- Covers the gears in the left flank of a pool robot, inside its track loop.
- Datum: x outward from the robot's centre plane, y rearward from midway between the axles, z up from the floor.
- Fixing: two posts at y -62 and 55, z 55, ending at x 125.5, each 8.1 mm across there, for 3.5 mm screws from outside.
- An idler gear turns on the rear post. Its hub, 13.8 mm outside and 8.5 mm inside, ends at x 125.2, and this part must keep it on.
- Wheels beside it: radius 43.2 mm at y -128, z 48.2, and 50 mm at y 128, z 55. Their faces reach x 145.
- Track: inner face at z 5 below, and rising from z 91 to 108 above. Its drive lugs can walk out to x 138.
- Knocks against pool walls, sun, chlorinated water.
- 40,000 a year.

The wheels stand out to x 145, so a face at x 143 stays behind them and they take most of the wall contact. A thin tray is enough: 2.5 mm of ASA, which keeps its colour in the sun, injection moulded and parted at the rim.

The rim ends at x 138.8, which is 0.8 mm beyond the furthest reach of the track's lugs. Its outline follows the track's inner face, and round each wheel it is cut back to leave 1 mm.

Two hollow bosses, 13.6 mm across at the foot, reach in to the posts at x 125.5. They are wider than the idler hub's 8.5 mm bore, so the rear one also stops the gear, with 0.3 mm of play, and no clip is needed there. The screw heads sit deep in the bosses, clear of the pool wall. A dent 0.8 mm deep runs low across the middle.

CAD program (CadQuery, mm):

```python
"""Left cover."""

import math
import cadquery as cq

WALL = 2.5
DRAFT = 0.7
CLEAR_D = 3.9
RIB_ROOT_R = 0.6
FRONT_Y, REAR_Y = -128, 128
FRONT_R, REAR_R = 43.2, 50
BAND, TREAD = 2.2, 2.8
FRONT_Z, REAR_Z = FRONT_R + BAND + TREAD, REAR_R + BAND + TREAD
SHOE = (66, 48, 60)  # y, z and radius of the guide that lifts the upper run
COVER_X, COVER_IN, COVER_SEAT = 143, 138.8, 125.5  # its rim stops short of the track's lugs, which run out to the ends of the wheels' grooves
COVER_SCREWS_Y = (-62, 55)
COVER_SWAGE = (-8, 30, 87, 14, 0.8)  # y, z, length, height, depth


def tan(degrees):
    return math.tan(math.radians(degrees))


def polar(radius, degrees):
    return radius * math.cos(math.radians(degrees)), radius * math.sin(math.radians(degrees))


def pin(d, start, end, y, draft=DRAFT):
    """A round boss or core pin of diameter d at its start, narrowing by the draft; a negative draft widens it."""
    length = end - start
    cone = cq.Solid.makeCone(d / 2, d / 2 - length * tan(draft), length, cq.Vector(start, y, REAR_Z), cq.Vector(1, 0, 0))
    return cq.Workplane(obj=cone)


def track_runs():
    """Round the inside of the track: each circle (y, z, r) with the angles at which the track meets and leaves it."""
    circles = [(FRONT_Y, FRONT_Z, FRONT_R), (REAR_Y, REAR_Z, REAR_R), SHOE]
    leaves = []
    for a, b in zip(circles, circles[1:] + circles[:1]):
        leaves.append(math.degrees(math.atan2(b[1] - a[1], b[0] - a[0]) - math.acos((a[2] - b[2]) / math.dist(a[:2], b[:2]))))
    return [(circle, leaves[k - 1], leaves[k - 1] + (leaves[k] - leaves[k - 1]) % 360) for k, circle in enumerate(circles)]


def track_loop(x, outward):
    arcs = []
    for (y, z, r), a, b in track_runs():
        arcs.append([cq.Vector(x, y, z) + cq.Vector(0, *polar(r + outward, angle)) for angle in (a, (a + b) / 2, b)])
    edges = []
    for arc, after in zip(arcs, arcs[1:] + arcs[:1]):
        edges += [cq.Edge.makeThreePointArc(*arc), cq.Edge.makeLine(arc[2], after[0])]
    return cq.Wire.assembleEdges(edges)


def loop_solid(*levels):
    """The track's outline through levels (x, distance outward from the track's inside)."""
    return cq.Solid.makeLoft([track_loop(x, outward) for x, outward in levels], True)


def cover_skin(depth):
    skin = cq.Workplane(
        obj=loop_solid((COVER_IN - 1 - depth, -0.3 - depth), (COVER_X - 1.5 - depth, -0.4 - depth), (COVER_X - depth, -1.6 - depth))
    )
    y0, y1, z0, z1 = -113, 92, 9.5, 120
    skin = skin.intersect(
        cq.Workplane("YZ", origin=(COVER_IN - 5, (y0 + y1) / 2, (z0 + z1) / 2))
        .rect(y1 - y0 - 2 * depth, z1 - z0 - 2 * depth)
        .extrude(COVER_X + 1 - (COVER_IN - 5), taper=DRAFT)
    )
    for y, z, r in ((FRONT_Y, FRONT_Z, FRONT_R), (REAR_Y, REAR_Z, REAR_R)):
        r += 1 + depth
        relief = (
            cq.Workplane("XY", origin=(0, y, z))
            .polyline([
                (COVER_IN - 6, 0),
                (COVER_IN - 6, r),
                (COVER_X - 2 - depth, r + 0.2),
                (COVER_X + 1 - depth, r + 9),
                (COVER_X + 1 - depth, 0),
            ])
            .close()
            .revolve(360, (0, 0), (1, 0))
        )
        skin = skin.cut(relief)
    y, z, length, height, dent = COVER_SWAGE
    r, end = height**2 / (8 * dent), 0.6 * length
    spindle = (  # a spindle dents the face
        cq.Workplane("XY", origin=(COVER_X - depth - dent + r, y, z))
        .moveTo(1.44 * dent - r, -end)
        .threePointArc((-r, 0), (1.44 * dent - r, end))
        .lineTo(0, end)
        .lineTo(0, -end)
        .close()
        .revolve(360, (0, 0), (0, 1))
    )
    return skin.cut(spindle)


cover = cover_skin(0).cut(cover_skin(WALL))
cover = cover.intersect(cq.Workplane("YZ", origin=(COVER_IN, 0, 0)).rect(600, 600).extrude(20))
for y in COVER_SCREWS_Y:
    cover = cover.union(pin(13.6, COVER_SEAT, COVER_X - 1, y, -DRAFT))
    root = cq.selectors.BoxSelector(
        (COVER_X - WALL - 0.5, y - 8, REAR_Z - 8), (COVER_X - WALL + 0.5, y + 8, REAR_Z + 8), boundingbox=True
    )
    cover = cover.edges(root).fillet(RIB_ROOT_R)
    cover = cover.cut(pin(7.8, COVER_SEAT + WALL, COVER_X + 1, y, -DRAFT))
    cover = cover.cut(
        cq.Workplane("YZ", origin=(COVER_SEAT - 1, y, REAR_Z)).circle(CLEAR_D / 2).extrude(COVER_X - COVER_SEAT + 1)
    )

result = cover
```
